Thirteen cables and hoses reach a swivelling sewing head through one flexible conduit. We need a bracket on the head that holds the conduit's end.

Datum: the centre of the front M8 screw, on the top of the head's base plate; x right, y rear, z up. A second M8 screw is at y 48. Both already clamp the base plate, and can hold the bracket too. A valve block stands to the left, from x -13, between y -6 and 54. The head's casting stands to the right, from x 15. A sheet cover on its side brings that to x 13, from 1 mm above the base plate and as far back as y 15. The base plate ends at y 67.

The conduit arrives from the left, level, along x. Its rubber clamp snaps into a 32 mm round hole centred at y 98, z 38, in a wall whose left face is at x 6. Allow for a pull of 30 N along x, reversing with each swivel of 90 degrees. Indoor air, some oil. 120 per year.

The hole has to face sideways, behind and above the base plate, while the screws lie in a gap 26 mm wide. Folded sheet gets there in one piece. I use 3 mm S235, laser-cut, bent twice and zinc plated.

A strap 22 mm wide runs back under both screws, with 9 mm holes. It clears the valve block by 2 mm and the casting's cover by 2. Past the valve block it widens to 41 mm and turns up behind the base plate's edge. The upright is 30 mm wide. From its right side a flange 42 mm high turns to the rear and carries the 32 mm hole, square to the conduit, so the cables leave the clamp without a kink.

The pull bends the flange about its fold, 24 mm from the hole's centre: 30 x 24/(42 x 3²/6) = 11 MPa. That is low enough for a load that reverses all day. Using the two present screws saves threads in the base plate.

The model, in CadQuery:

```python
"""Loom bracket. The conduit meets its side flange square, along x.

The origin is the needle's point on the table top; the brief's datum, at the front M8 screw, is at (-37, 66, -100).
"""

import cadquery as cq

CLEAR = {3: 3.4, 4: 4.5, 5: 5.5, 6: 6.6, 8: 9, 10: 11}  # ISO 273 medium

PEDESTAL = (-135, -15, 45, 135)
PEDESTAL_BOLTS = [(u, v) for u in (PEDESTAL[0] + 22, PEDESTAL[1] - 22) for v in (PEDESTAL[2] + 21, PEDESTAL[3] - 21)]
LOOM_AT, LOOM_X, LOOM_Y, LOOM_T, LOOM_D = (164, -62), -31, 140, 3, 32
HEAD_BOTTOM = -100


def folded(workplane, u0, u1, v0, v1, t):
    """The section of a sheet t thick, along u from u0 to its bend at (u1, v0), then along v to v1; inside radius t."""
    return (
        workplane.moveTo(u0, v0)
        .lineTo(u1 - 2 * t, v0)
        .tangentArcPoint((2 * t, 2 * t))
        .lineTo(u1, v1)
        .lineTo(u1 - t, v1)
        .lineTo(u1 - t, v0 + 2 * t)
        .tangentArcPoint((-t, -t))
        .lineTo(u0, v0 + t)
        .close()
    )


(y, z), bolts, left, right = LOOM_AT, PEDESTAL_BOLTS[2:], LOOM_X - 36, LOOM_X - 6
strap = (bolts[0][0] - 11, bolts[0][0] + 11)

foot = folded(
    cq.Workplane("YZ", origin=(left, 0, 0)), LOOM_Y - 15, LOOM_Y, HEAD_BOTTOM, z + 21, LOOM_T
).extrude(strap[1] - left)
notch = cq.Workplane("XY", origin=(right, LOOM_Y - LOOM_T, z - 24)).box(
    strap[1] - right, LOOM_T, 45, centered=False
)
flange = folded(
    cq.Workplane("XY", origin=(0, 0, z - 21)), right, LOOM_X + LOOM_T, LOOM_Y - LOOM_T, y + 21, LOOM_T
).extrude(42)
tongue = cq.Workplane("XY", origin=(strap[0], bolts[0][1] - 12, HEAD_BOTTOM)).box(
    strap[1] - strap[0], LOOM_Y - 10 - (bolts[0][1] - 12), LOOM_T, centered=False
)
bolt_holes = (
    cq.Workplane("XY", origin=(0, 0, HEAD_BOTTOM)).pushPoints(bolts).circle(CLEAR[8] / 2).extrude(LOOM_T)
)
conduit_hole = cq.Workplane("YZ", origin=(LOOM_X, 0, 0)).center(y, z).circle(LOOM_D / 2).extrude(LOOM_T)

result = foot.cut(notch).union(flange).union(tongue).cut(bolt_holes).cut(conduit_hole)
```
